- Sets the direction of a removable gripper finger in quarter turns. It must not take the gripping force, which the finger's own shank carries.
- Datum: the top of the hardened steel jaw, on which the finger sits.
- Jaw: ground hole of 3.00 mm, 9.5 mm deep. Beside it, down to 4.3 mm, the wall is only 2.2 mm thick and must not be strained.
- Finger: four holes of 5.2 mm, 3.3 mm deep, 12 mm from the axis of a shank that has 0.03 mm of play in its socket.
- The finger is lowered by hand, often without looking, several times a shift.
- The pin must stay in place for the gripper's life, among chips and coolant.
- 1,200 a year, three in each gripper.

The finger drops over this pin by hand many times, so it has to be hard and easy to find. It is turned from 100Cr6, hardened and ground.

The head is 5.05 mm in diameter and 3 mm high, with a domed top that leads the finger on. In the 5.2 mm hole it has 0.15 mm of play, five times that of the shank. The shank therefore meets its socket first and takes the grip, while the pin allows about 0.4° of turn each way.

The shank is 9 mm long. Only its lowest 4.5 mm is a press fit, 0.016 mm over the hole, so once the pin is home all the strain lies below the jaw's thin wall. Above that it is 2.98 mm thick. On its way in, though, the press fit has to pass the thin wall, and a hole of 3 mm all the way down would let it strain that wall by up to 0.016 mm, which is not allowed. The jaw's designer is therefore asked to open the hole to 3.1 mm down to 4.4 mm, before any pin is pressed in. The press end, at 3.016 mm, then passes the thin wall with 0.084 mm to spare. The wall there is still 2.15 mm thick, and the whole press fit holds below it. A short relief under the head lets it seat flat on the jaw, which fixes the height.

The part in CadQuery (millimetres):

```python
"""Index pin. z = 0 is the master jaw's top, on which its head seats."""

import math
import cadquery as cq

LEAD_IN = 0.4
RELIEF = (1, 0.3)  # width and depth of the run-out beside a ground face
INDEX_HOLE_D = 5.2  # in the top jaw
INDEX_PLAY = 0.15  # more than the top jaw shifts under the grip, so that the shank carries it and the pin only clocks the jaw
INDEX_D = INDEX_HOLE_D - INDEX_PLAY  # of the pin's head, which seats on the jaw's top
INDEX_OUT = 3
INDEX_DOME = 1
INDEX_SEAT_D = 3  # ground, like the pin, and slim, to leave a wall at the jaw's shoulder; asked of the jaw: 3.1 wide down to 4.4, to let the press end pass
INDEX_SHANK_L = 9
INDEX_PRESS = (0.016, 4.5)  # interference (H6/r6), and the length that has it: all below the jaw's thin shoulder
INDEX_SLIP = 0.02

(tight, length), head, foot = INDEX_PRESS, INDEX_D / 2, -INDEX_SHANK_L
press, slip = (INDEX_SEAT_D + tight) / 2, (INDEX_SEAT_D - INDEX_SLIP) / 2
neck = slip - RELIEF[1] / 2
dome_r = (head**2 + INDEX_DOME**2) / (2 * INDEX_DOME)
half = math.asin(head / dome_r) / 2  # angle from the axis to the middle of the dome's arc

result = (
    cq.Workplane("XZ")
    .polyline([
        (0, foot), (press - LEAD_IN, foot), (press, foot + 2 * LEAD_IN), (press, foot + length), (slip, foot + length),
        (slip, -RELIEF[0]), (neck, -RELIEF[0]), (neck, 0), (head, 0), (head, INDEX_OUT - INDEX_DOME),
    ])
    .threePointArc((dome_r * math.sin(half), INDEX_OUT - dome_r * (1 - math.cos(half))), (0, INDEX_OUT))
    .close()
    .revolve(360, (0, 0, 0), (0, 1, 0))
)
```
